A heavy rail cart stands on four bearing boxes. Each box has a level foot that pushes up against a 15 mm seat plate, welded into a frame 4.5 m long. After welding, the four seats are neither level nor in one plane. This part goes between seat and foot and has to give the foot a true face.
- Seat plate: 96 wide and flat.
- Foot: 76 wide. From the axis of its M24 bolt it reaches 32 one way and 244 the other.
- Shims of 0 to 2 mm lie between this part and the foot.
- Load: up to 92 kN, straight up.
- Finished height: 10 mm at most.
- Quantity: 240 a year.

Machining the seat itself would thin the plate that carries the wheel, by a different amount at each corner. So I weld on a pad of S355, which welds like the seat, and leave it thick enough to mill. All four are faced in one setting of the finished frame and end up about 6 mm high, in one plane.

The pad is 240 × 70. That leaves 13 mm of seat along each side for the weld. It ends level with the foot, 32 past the bolt, and runs 208 the other way, along most of the foot's length. The 92 kN then spreads over 16,300 mm², which is under 6 MPa on average, so the shim isn't crushed.

The 26 mm hole clears the M24 bolt. It is drilled through pad and seat together after welding, so the two can't disagree.

The part in FreeCAD (millimetres):

```python
"""Seat pad."""

import FreeCAD as App
import Part
from FreeCAD import Vector

CLEAR = {3: 3.4, 4: 4.5, 5: 5.5, 6: 6.6, 8: 9, 10: 11, 12: 13.5, 16: 17.5, 24: 26}  # ISO 273
SEAT_BOLT = 150  # from the axle, along each foot
SEAT_PAD = (240, 70, 6)
HOUSING_REACH = 182


def foot_outline(length=SEAT_PAD[0], hole=CLEAR[24]):
    """What lies between a foot of the bearing box and its seat, about the bolt."""
    x_max = HOUSING_REACH - SEAT_BOLT
    x_min = x_max - length
    y = SEAT_PAD[1] / 2
    outline = Part.Face(Part.makePolygon([
        Vector(x_min, -y, 0),
        Vector(x_max, -y, 0),
        Vector(x_max, y, 0),
        Vector(x_min, y, 0),
        Vector(x_min, -y, 0),
    ]))
    bolt_hole = Part.Face(Part.Wire(Part.makeCircle(hole / 2)))
    return outline.cut(bolt_hole)


length = SEAT_PAD[0]

pad = foot_outline(length).extrude(Vector(0, 0, SEAT_PAD[2]))

result = pad
Part.show(result)
```
